Each of the four feet of a diesel engine stands on a steel post above a rubber mount, and this piece closes the post's top and takes the foot. The post is an upright channel, 76 x 120 mm outside with 8 mm walls; the foot's sole, up to 133 mm long and 25 mm thick, covers the post and has two 17.5 mm holes for M16 on the post's long centre line, 15 mm to one side of its middle and 42 mm to the other. The load is at most the mount's rating of 1,200 kg, or 11.8 kN, and the yearly need is 480.

The foot must be bolted down over a hollow post. A nut does not fit under the outer hole: its centre is 10 mm from the inside of the post's wall, and an M16 nut needs 12 mm. The threads are therefore in the head itself.

It is a plate of S235, 90 x 134 x 20 mm, cut by laser, drilled and tapped, and weldable to the post. The 20 mm give each M16 thread 1.25 diameters of length. The outline supports the sole over its full length and stands 7 mm outside the post all round, which leaves a ledge for a fillet weld.

If the full load sat midway between the post's two side walls, the plate would see 11,770 x 112 / 4 / ((90 - 16) x 20² / 6) = 67 MPa, well under the yield stress of 225 MPa that S235 has at this thickness.

The model, in OpenSCAD:

```openscad
// Pedestal head.

$fn = 96;

FOOT_BOLT_Y = [-15, 42];
FOOT_BOLT_HOLE_D = 16;
PEDESTAL_HEAD_T = 20;
PEDESTAL_HEAD_SIZE = [90, 134];
CORNER_R = 8;
eps = 0.01;

module oblong(wide, high, radius) {
    offset(r = radius)
        square([wide - 2 * radius, high - 2 * radius], center = true);
}

translate([0, 0, -PEDESTAL_HEAD_T])
    difference() {
        linear_extrude(height = PEDESTAL_HEAD_T)
            oblong(PEDESTAL_HEAD_SIZE[0], PEDESTAL_HEAD_SIZE[1], CORNER_R);

        for (y = FOOT_BOLT_Y)
            translate([0, y, -eps])
                cylinder(d = FOOT_BOLT_HOLE_D, h = PEDESTAL_HEAD_T + 2 * eps);
    }
```
